At the rear of a benchtop unit, a hinge pin is held at its head end by an upright fixed to the side of a metal block. This is that upright. Distances are from the pin's axis, in mm.

- Pin: 5.95 diameter, does not turn. The underside of its 9 mm head is 10.3 out from the block's side, and the head must not clamp the upright.
- Block: its side is flat, from 6 ahead to 18 behind, with M4 threads 13.5 below the pin, at 0 and 12 behind.
- The block stands on a flat lug 18 below the pin.
- The shut lid's edge is 9 ahead. As the lid opens, it passes no nearer than 14 in front of and above the pin.
- Load: 360 N from the pin, upward and leaning 15 degrees to the rear, when someone pushes the open lid.
- Indoors, within reach of hands. 60 a year.

The upright has to hold a 6 mm bore in the right place against a pull of 360 N. A plain plate milled from 6061 does this, with bore and screw holes made in one set-up so that their spacing is true.

It is 10 mm thick, which leaves 0.3 mm under the pin's head, so the head cannot clamp it. Over that length the pin presses with 360 / (5.95 x 10) = 6 MPa, little for this alloy. The bore is 0.05 mm larger than the pin, which slides in by hand.

Above the bore there are 5 mm of metal. The front face is 6 mm ahead of the pin, clear of the lid's edge by 3 mm. The foot is 24 mm long, as long as the block, and takes two M4 screws in 4.5 mm holes. One lies straight below the pin; the other keeps the plate from turning.

The foot ends 0.5 mm above the lug, so the plate seats on the block alone. Tumbling takes off the sharp edges before anodising.

The model, in build123d:

```python
"""Cheek."""

from build123d import *

CLEAR = {3: 3.4, 4: 4.5, 5: 5.5}  # clearance holes
PIN_BORE = 6
CHEEK_T = 10
CHEEK = [(-6, -17.5), (18, -17.5), (18, -6), (5, 8), (-2, 8), (-6, 3)]  # x to the rear, y up, from the pin's axis
CHEEK_SCREWS = [(0, -13.5), (12, -13.5)]
bore = PIN_BORE

with BuildPart() as p:
    with BuildSketch():
        Polygon(*CHEEK, align=None)
    extrude(amount=CHEEK_T)
    Hole(bore / 2)
    with Locations(*CHEEK_SCREWS):
        Hole(CLEAR[4] / 2)

result = p.part
```
